This part slides without turning and pushes a valve's diaphragm shut with 600 N. From its foot, with the valve open: below is the diaphragm's 15 mm hub with an M8 stud 16 mm long, and a thin web that must roll up against the foot as it bends; round it is a 28.3 mm bore that ends in a stop face at 11.4 mm and needs a seal; above that are two guide cheeks 30.3 mm apart in a 40 mm space; and from 20.5 mm a sleeve turns at fixed height, with a left-hand M12 x 1.5 thread between 24 and 48 mm. It must stop after 5.1 mm down and against the sleeve at the top, under 3 N m by hand; a marker's M6 peg, 12 mm long, screws into its end at 54 mm. Fumes reach it, liquid only after a leak; 5,000 a year.

Nearly every feature is round, so the stem is turned from PVDF rod, and two flats are milled afterwards.

The foot is flat over the 15 mm hub, then curves away at 12 mm radius to a 30° slope, so the web bends on a wide curve and not on an edge. The shaft is 28 mm, with 0.3 mm of play, and carries a 25 x 2 O-ring squeezed by about 17%.

A 35 mm collar, 4 mm thick, does three jobs. Its flats, 30 mm apart, slide between the cheeks. Its underside, at 16.5 mm, lands on the stop face after 5.1 mm. Its top meets the sleeve when open.

The thread's relief is 10 mm across. If it took all of the 3 N m, it would see 16 × 3000 / (π × 10³) = 15 MPa in shear. The tapped holes from the two ends stay 18 mm apart, so this neck is solid.

The model, in CadQuery:

```python
"""Stem."""

import cadquery as cq
from math import radians, tan

EDGE = 0.8
BASE_H, BODY_H, BONNET_H = 11, 45, 24
COLLAR_H = 10
ROOF = 4
HUB_H = 4.5
WAIST_D = 15
STUD_D = 8
STUD_DRILL = 6.8
STUD_L = 16
DRIVE_D = 12
DRIVE_PITCH = 1.5
STEM_D, STOP_D, STOP_AF, STOP_T, NECK_L, STEM_L, TAP_SPARE = 28, 35, 30, 4, 3, 54, 2
BACKING_R, BACKING_SLOPE = 12, 30  # the stem's rounded foot, on which the web unrolls
ORING_D = 25
ORING_H = 9.5
ORING_GROOVE = 2.6
FLANGE_T = 4
THRUST_T = 1
PEG_D = 6
PEG_DRILL = 5
PEG_L = 12
RIM_Z = BASE_H + BODY_H
STEM_Z = RIM_Z + HUB_H
COLLAR_TOP = RIM_Z + BONNET_H + COLLAR_H
SLEEVE_Z = COLLAR_TOP - ROOF - THRUST_T - FLANGE_T
SHOULDER = SLEEVE_Z - STEM_Z


def profile(*corners):
    """A sketch through corners (x, z), or (x, z, radius) where one is rounded."""
    points = [c[:2] for c in corners]
    sketch = cq.Sketch().polygon(points + points[:1])
    for x, z, radius in (c for c in corners if len(c) == 3):
        sketch = sketch.reset().vertices(cq.selectors.NearestToPointSelector((x, z, 0))).fillet(radius)
    return sketch.reset()


def stud(d, pitch, start, end):
    """Corners of an outside thread: a relief at the shoulder and a chamfer at the tip."""
    depth = round(0.65 * pitch, 1)
    root, relief = d / 2 - depth, start + 1.5 * pitch
    return [(root, start), (root, relief), (d / 2, relief + depth), (d / 2, end - depth), (root, end)]


def stem_foot():
    """Corners of the foot, which bears on the diaphragm's hub and curves away behind the web."""
    heel = WAIST_D / 2 + BACKING_R * tan(radians(BACKING_SLOPE / 2))
    return [(heel, 0, BACKING_R), (STEM_D / 2, (STEM_D / 2 - heel) * tan(radians(BACKING_SLOPE)), EDGE)]


r, groove, neck = STEM_D / 2, (ORING_H - ORING_GROOVE / 2, ORING_H + ORING_GROOVE / 2), SHOULDER + NECK_L
stop = SHOULDER - STOP_T
flats = (
    cq.Workplane("XY", origin=(0, 0, stop))
    .rarray(1, STOP_AF + STOP_D, 1, 2)
    .rect(STOP_D, STOP_D)
    .extrude(STOP_T)
)
stem = (
    cq.Workplane("XZ")
    .placeSketch(profile(
        (0, 0), *stem_foot(),
        (r, groove[0]), (ORING_D / 2, groove[0]), (ORING_D / 2, groove[1]), (r, groove[1]),
        (r, stop), (STOP_D / 2, stop), (STOP_D / 2, SHOULDER), (DRIVE_D / 2, SHOULDER), (DRIVE_D / 2, neck),
        *stud(DRIVE_D, DRIVE_PITCH, neck, STEM_L), (0, STEM_L)))
    .revolve(360, (0, 0, 0), (0, 1, 0))
    .cut(flats)
    # tapped for the diaphragm
    .faces("<Z").workplane(origin=(0, 0, 0))
    .cboreHole(STUD_DRILL, STUD_D, STUD_L + TAP_SPARE, STUD_L + 2 * TAP_SPARE)
    # tapped for the indicator
    .faces(">Z").workplane(origin=(0, 0, STEM_L))
    .cboreHole(PEG_DRILL, PEG_D, PEG_L + TAP_SPARE, PEG_L + 2 * TAP_SPARE)
)

result = stem
```
